Wash water at 210 bar and 18 l/min reaches a robot's swinging lance along the lance's own swing axis, through the middle of a hollow gear, by way of this part. Its ends seat 135 mm apart, in fittings for 12 mm tube, 12 mm deep at the lance end and 10 mm deep at the other; between them it passes a slip ring and the lance's hub, both bored 12.1 mm and each locked to it by an M5 set screw. It turns with the lance through 315° and must also stop the swivel at the lance end from being dragged round, which can bend it with 20 N m where it leaves the hub. Spray surrounds it, and 20 a year are needed.

Everything on the axis is bored for 12 mm, and the two seats lie in one line, so a straight tube with square ends is the whole part. It is sawn from seamless stainless 304, 135 mm long. A hose would twist with every swing, and it could not hold the swivel still.

The wall is the one real choice. At 2 mm the bore is 8 mm and the water runs at 6 m/s. Pressure gives 21 × (36 + 16)/(36 − 16) = 55 MPa round the bore. The swivel's drag gives 20 N m / 136 mm³ = 147 MPa in bending, which stays under the roughly 200 MPa at which this steel yields. That case comes only if the swivel nearly seizes.

There are no flats for the set screws. The tube stays round for the fittings' rings, and the screws bite on its plain surface.

The part in CadQuery (millimetres):

```python
"""Swing pipe."""

import cadquery as cq

PIPE = (12, 2)
STAY = 15
SWING_BACK = 32
WATER_Y = -108

SWING_PIPE_Y = (WATER_Y + 17, SWING_BACK + STAY - 3)


def make_swing_pipe():
    """Takes the water through the swing gear, and turns with the lance"""
    return round_tube(*PIPE, *SWING_PIPE_Y)


def round_tube(diameter, wall, z0, z1):
    return (
        cq.Workplane("XY", origin=(0, 0, z0))
        .circle(diameter / 2)
        .circle(diameter / 2 - wall)
        .extrude(z1 - z0)
    )


result = make_swing_pipe()
```
